A hand-pulled, sprung pin locks a reclining chair back. Please design the pin. Positions run outward along its axis from the inner face of the notched plate that it locks.

- 0 to 5 mm: the plate, with notches 10.3 mm wide.
- 7.5 to 32.5 mm: a fixed guide with a 12 mm reamed bore.
- Beyond that, 13 mm clearance holes.
- 75.5 to 77.5 mm: a wall with a 7 mm hole. A spring bears on its inner side; it is 11 mm outside, 9 mm inside, and 23.5 mm long when fitted.
- At 77.5 mm: a knob with an M6 thread 10 mm deep, resting on the wall.

A hard lean on the back puts 1.76 kN across the pin at the plate. Pulling must free the plate with room to spare, and stop positively. 600 a year, used daily.

Four diameters do four jobs. The 10 mm nose fills the notch with 0.3 mm to spare and runs 6.5 mm, through the plate. Shear is 1,760 / 78.5 = 22 MPa. At the nose's root, 4 mm from the plate's middle, bending adds 1,760 x 4 / 98 = 72 MPa.

Next comes an 11.95 mm body, which slides in the guide and ends at 52 mm. Its shoulder seats the spring, 23.5 mm from the wall. An 8 mm stem runs inside the spring and stops at 65.5 mm. After a 10 mm pull it meets the wall, whose 7 mm hole it can't enter. The nose is then 5 mm clear of the plate. The last length is M6 and takes 9 mm of the knob's thread.

The pin is turned in C45, then induction hardened and ground, since it rubs in its guide every day. Shoulders have 0.5 mm radii.

The model, in FreeCAD:

```python
"""Back pin."""

import FreeCAD as App
import Part
from FreeCAD import Vector

TUBE = 40
HOOP = 20
WALL = 2  # thickness of the wall that the spring bears on
M6 = 6
SIDE_X = 290
OUTER_X = SIDE_X + TUBE / 2
HOOP_X = 247.5
BRACKET_T = 5
LOCK_D = 10
QUADRANT_X = HOOP_X - HOOP / 2 - BRACKET_T
LOCK_NOSE, LOCK_FLOOR = BRACKET_T + 1.5, OUTER_X - WALL - QUADRANT_X
FIT = 0.05
PIN_D = 8
PIN_GUIDE = 12
PIN_PULL, PIN_THREAD = 10, 9
SPRING_L = 23.5


def stepped(steps, ends=(0.5, 0.5), root=0):
    """Turned piece along z: steps are (diameter, up to z), ends the chamfers below and above, root the radius at shoulders."""
    cylinders = []
    start = 0
    for d, z in steps:
        cylinders.append(Part.makeCylinder(d / 2, z - start, Vector(0, 0, start)))
        start = z
    piece = cylinders[0]
    if len(cylinders) > 1:
        piece = piece.multiFuse(cylinders[1:]).removeSplitter()
    if root:
        corners = [wire.Edges[0] for face in piece.Faces for wire in face.Wires if not wire.isSame(face.OuterWire)]
        piece = piece.makeFillet(root, corners)
    for z, size in zip((0, start), ends):
        rim = [edge for edge in piece.Edges if abs(edge.CenterOfMass.z - z) < 1e-5]
        piece = piece.makeChamfer(size, rim)
    return piece


d = LOCK_D
nose = LOCK_NOSE
floor = LOCK_FLOOR
knob = LOCK_FLOOR + WALL

result = stepped([(d, nose), (PIN_GUIDE - FIT, floor - SPRING_L), (PIN_D, floor - PIN_PULL), (M6, knob + PIN_THREAD)],
                 ends=(1, 0.8), root=0.5)
Part.show(result)
```
